Design the mount that holds a ball castor at the nose of an indoor combat robot. The castor has a round cup 56 mm across and an upright M8 stem 25 mm long; the cup's top face must sit 47 mm above the floor. The robot's plywood baseplate is 6 mm thick with its top at 42 mm, and has a 59 mm hole through which the cup rises.

The stem takes a 1.6 mm washer and a lock nut 9.2 mm high. Four 4 × 20 mm wood screws come up through the plate on a rectangle 68 × 66 mm, whose centre is 9 mm from the stem along the 66 mm side. With a person standing on the robot, each castor pushes up with about 350 N. Two are needed.

The castor pushes this pad up, away from the plate, so the screws carry the load in tension: 350 / 4 = 88 N on average, and about 111 N in each of the two nearer the stem. They have 14 mm of thread in the pad after passing the plate, and the pilot holes are that deep.

I rout the pad from 18 mm plywood, whose crossed layers resist splitting round the screws. It measures 92 × 90 mm, which leaves 12 mm from the screw centres to every edge. A seat 59 mm across and 5 mm deep in the underside puts the cup's face at 47 mm, and leaves 13 mm of wood above it. Wood, washer and nut add up to 23.8 mm, so the 25 mm stem just passes through the nut.

The seat, the 9 mm stem hole and the pilots are all cut from below in one setting, which keeps them in line.

The model, in CadQuery:

```python
"""Castor pad. The origin is the middle of its underside, which lies on the plate, 42 mm above the floor."""

import cadquery as cq

M8_CLEAR = 9
PILOT = 2.8
PLATE_T, PLATE_Z = 6, 36  # quarter-inch plywood in the 6 mm stock size
TOP = PLATE_Z + PLATE_T
PAD_W = 92
PAD_L = 90
PAD_T = 18
PAD_STEM, PAD_SCREWS = (0, 9), (68, 66)  # the screws go in from below
CUP_D = 56
CASTOR_H = 47
CUP_HOLE = CUP_D + 3

pad = (
    cq.Workplane("XY")
    .box(PAD_W, PAD_L, PAD_T, centered=(True, True, False))
    .pushPoints([PAD_STEM])
    .circle(CUP_HOLE / 2)
    .cutBlind(CASTOR_H - TOP)  # the cup's seat
    .pushPoints([PAD_STEM])
    .circle(M8_CLEAR / 2)
    .cutBlind(PAD_T)
    .rarray(*PAD_SCREWS, 2, 2)
    .circle(PILOT / 2)
    .cutBlind(14)
)

result = pad
```
